A thin upright plate on our rover's deck carries a solar panel and would lean forwards or back when the panel is pressed on. Design the piece that steadies it.

Datum: the deck's top, at the middle of the upright's thickness. The upright runs crosswise, is 2.5 mm thick and 16 mm high here, and has a notch 2.6 mm wide from the deck up to 8 mm. Screws 7.5 mm to either side already pull it down on the deck. Behind it, the battery holder's front wall stands 11.25 mm from the datum. Leads cross in that space, 6.4 mm or more behind the datum, with their undersides 6.5 mm above the deck.

The worst push is 10 N down on the panel's edge, 20 mm in front of or behind the upright. A child should fit the piece without screws of its own and either way round. Two per rover, 40,000 a year.

The push tries to tip the upright with 10 × 20 = 200 N mm. Standing on its own 2.5 mm thickness, the upright would tip about an edge only 1.25 mm from its screws. If they alone held it, they would share 10 × 18.75 / 1.25 = 150 N. A foot 20.5 mm long moves that edge out to 10.25 mm, and the pull falls to 10 × 9.75 / 10.25 = 9.5 N. The foot also stops 1 mm short of the battery holder.

The piece is laser-cut from 2.5 mm plywood. A slot 2.6 mm wide and 8 mm deep, open at the top, crosses the upright's notch. The upright then holds it down, so it needs no screw.

Around the slot the neck rises to the full 16 mm and is 10.5 mm wide. The toes stay low, 4.8 mm at the ends and 7 mm at the neck, so that the leads pass over them. Front and rear are alike, and the upper corners are rounded to 2 mm.

The part in FreeCAD (millimetres):

```python
"""Wing brace, drawn lying on its side: x runs back from the middle of the upright, y up from the deck."""

import FreeCAD as App
import Part
from FreeCAD import Vector

ply = 2.5  # set to the measured thickness of each batch; the slot follows it
mortise_play = 0.1
wing_bar_h = 16
brace_foot_l, brace_neck_l, brace_toe_h, brace_waist_h, brace_r = 20.5, 10.5, 4.8, 7, 2

foot, neck = brace_foot_l / 2, brace_neck_l / 2

# The rear foot mirrors the front one
half = [(foot, 0), (foot, brace_toe_h), (neck, brace_waist_h), (neck, wing_bar_h)]
points = [Vector(x, y, 0) for x, y in half + [(-x, y) for x, y in reversed(half)]]
outline = Part.Face(Part.makePolygon(points + points[:1]))
brace = outline.extrude(Vector(0, 0, ply))

corners = [
    e for e in brace.Edges
    if e.BoundBox.ZLength > ply / 2 and e.CenterOfMass.y > brace_toe_h / 2
]
brace = brace.makeFillet(brace_r, corners)

slot_w = ply + mortise_play
slot = Part.makeBox(slot_w, wing_bar_h / 2, ply, Vector(-slot_w / 2, wing_bar_h / 2, 0))
brace = brace.cut(slot)

result = brace
Part.show(result)
```
